This is the base of a demolition robot's slewing turret: welded lugs stand on it from 245 mm behind the slew axis to 335 mm ahead and pull and press with up to 126 kN at each cylinder's pin. The slew ring's 518 mm outer race below has eighteen M12 threads and two 10 mm dowel holes on a 490 mm circle; its fixed inner race has 18 mm screw heads on a 424 mm circle, kept reachable, and teeth at 187 mm radius, to be greased. A slew motor (82.55 mm pilot, two M12 screws 106.4 mm apart) sits 154 mm left, valve units take M8 screws 92 mm fore and aft, 160 and 194 mm to each side, and a 110 mm oil swivel with 4 mm of float reaches into the middle, driven by a fork on two M8 screws 76 mm behind and 18 mm aside; 40 a year.

A ball ring needs a flat, stiff seat, and welding the lugs will pull any plate out of flat. So I take 20 mm S355, plasma-cut and drilled, weld everything on, and only then mill a land 1 mm deep for the ring, bore the motor's pilot and, in the same setting, drill and ream the two dowel holes, which the welds would have drawn away from the ring's. Four 9 mm holes hold the weldment on the mill.

The outline is a disc of 262 mm radius, just larger than the ring, with a nose out to 345 mm under the front lugs. A full disc of that reach would add weight for nothing.

The middle hole is 118 mm, which leaves the swivel its 4 mm all round. One plugged 22 mm hole at 212 mm radius passes over each inner screw in turn as the turret slews, so a single opening serves all eighteen. A grease nipple's hole beside it lies over the teeth. The motor and valve units screw into tapped holes, since nobody can hold a nut under the plate once it sits on the ring.

The part in CadQuery (millimetres):

```python
"""Turret plate."""

import math
import cadquery as cq

CLEAR = {3: 3.4, 4: 4.5, 6: 6.6, 8: 9, 10: 11, 12: 13.5, 16: 17.5}
DOWEL_D = 10
DOWEL_TIGHT = 0.03
DOWEL_SEAT = DOWEL_D - DOWEL_TIGHT
EDGE_BREAK = 0.2
LAND = 1
SAE_A_PILOT, SAE_A_BOLTS = 82.55, 106.4  # SAE A two-bolt flange
RING_IN_CIRCLE, RING_OUT_CIRCLE, RING_SCREWS, RING_DOWEL_ANGLE = 424, 490, 18, 30
MODULE = 4
RING_TEETH = 95
PINION_TEETH = 18
PINION_OFF = MODULE * (RING_TEETH - PINION_TEETH) / 2
TURRET_LAND = (368, 528)
TURRET_T = 20
TURRET_R = 262
TURRET_NOSE = (345, 90)
MANIFOLD_SCREWS = [(-76, -18), (-76, 18)]
MANIFOLD_HOLE = 118
ACCESS_D, ACCESS_AT, GEAR_NIPPLE_AT = 22, (-RING_IN_CIRCLE / 2, 0), (-186, -24)  # over the inner ring's screws, and over its teeth
TURRET_TOOLING = [(-120, 0), (120, 0), (-60, -105), (-60, 105)]
VALVE_SCREWS = [(x, y) for x in (-92, 92) for y in (160, 194)]
NIPPLE_D = 10

SLEW_MOTOR_SCREWS = [(-SAE_A_BOLTS / 2, PINION_OFF), (SAE_A_BOLTS / 2, PINION_OFF)]

nose, half = TURRET_NOSE
# the nose's flanks run tangent to the round of the plate
tangent = math.atan2(half, nose) + math.acos(TURRET_R / math.hypot(nose, half))
tx, ty = TURRET_R * math.cos(tangent), TURRET_R * math.sin(tangent)

part = (
    cq.Workplane("XY")
    .moveTo(tx, -ty)
    .lineTo(nose, -half)
    .lineTo(nose, half)
    .lineTo(tx, ty)
    .threePointArc((-TURRET_R, 0), (tx, -ty))
    .close()
    .extrude(TURRET_T)
    .edges("|Z and >X")
    .fillet(25)
    .faces("|Z")
    .edges()
    .chamfer(EDGE_BREAK)
)

relief = (
    cq.Workplane("XY")
    .circle(TURRET_LAND[1] / 2)
    .circle(TURRET_LAND[0] / 2)
    .extrude(LAND)
)
part = part.cut(relief)

result = (
    part.faces(">Z")
    .workplane(origin=(0, 0, 0))
    .pushPoints([(0, 0)])
    .hole(MANIFOLD_HOLE)
    .pushPoints(TURRET_TOOLING)
    .hole(CLEAR[8])
    .pushPoints([(0, PINION_OFF)])
    .hole(SAE_A_PILOT + 0.05)
    .polarArray(RING_OUT_CIRCLE / 2, 0, 360, RING_SCREWS)
    .hole(CLEAR[12])
    .polarArray(RING_OUT_CIRCLE / 2, RING_DOWEL_ANGLE, 360, 2)
    .hole(DOWEL_SEAT)
    .pushPoints(SLEW_MOTOR_SCREWS)
    .hole(12)
    .pushPoints([ACCESS_AT])
    .hole(ACCESS_D)
    .pushPoints([GEAR_NIPPLE_AT])
    .hole(NIPPLE_D)
    .pushPoints(MANIFOLD_SCREWS + [(x, side * y) for side in (1, -1) for x, y in VALVE_SCREWS])
    .hole(8)
)
```
